- The sliding member of a 40 mm stroke actuator on a disabled person's forearm, where mass counts.
- Datum: front face of the drive nut, on the axis.
- Rear: an M6 × 0.75 socket in the nut, threaded 7.7 mm deep.
- Inside: a 3.5 mm lead screw comes up to 32.5 mm ahead of the datum.
- Guide: a PTFE-lined bush of 6.0 mm bore, 6 mm long; in front of it a rubber wiper.
- Front: takes the straight end of a 3.5 mm steel rod, 20 mm deep. The rod's bend has its corner 107 mm ahead of the datum.
- Load: 48 N, pull or push, on a line up to 7 mm off the axis.
- Splashes and dust reach the front.
- 100 a year.

Screw and rod both measure 3.5 mm, so one plain bore of 3.8 mm serves both ends. It clears the screw by 0.15 mm all round and leaves the same gap for adhesive on the rod. That makes the part a length of tube, sawn and ground, with one thread cut on it.

It is 113 mm long: 7 mm in the nut and 106 mm ahead of it, which stops 1 mm short of the corner of the rod's bend. In 6061 it weighs 5 g; steel would weigh three times as much. The load bends it with 48 N × 7 mm = 0.34 N m, or 20 MPa in the plain tube. Even if all of that reached the thread's root, it would be below 45 MPa, the direct pull included.

Bare aluminium would score in the bush, so it is hard anodised, 25 µm thick. The outside is ground to 5.95 mm first, to leave room for the layer. A 0.5 mm chamfer starts the thread.

The model, in CadQuery:

```python
"""Ram tube.

Z runs to the front from the tube's rear end, which lies 7 mm behind the datum, the front face of the drive nut.
TUBE_MOUTH, CARRIAGE_X and TUBE_X are places along the axis, counted from a point 15.5 mm ahead of the datum.
"""

import cadquery as cq

CHAMFER = 0.5  # at the rear end, where the thread starts
TUBE_D, TUBE_MOUTH = 6, 90.5
TUBE_BORE = 3.8
TUBE_IN = 7
TUBE_UNDER = 0.05
CARRIAGE_X = -34.5
CARRIAGE_L = 19
TUBE_X = CARRIAGE_X + CARRIAGE_L - TUBE_IN
TUBE_L = TUBE_MOUTH - TUBE_X

result = (
    cq.Workplane("XY")
    .circle((TUBE_D - TUBE_UNDER) / 2)
    .extrude(TUBE_L)
    .faces("<Z")
    .chamfer(CHAMFER)
    .faces(">Z")
    .workplane()
    .hole(TUBE_BORE)
)
```
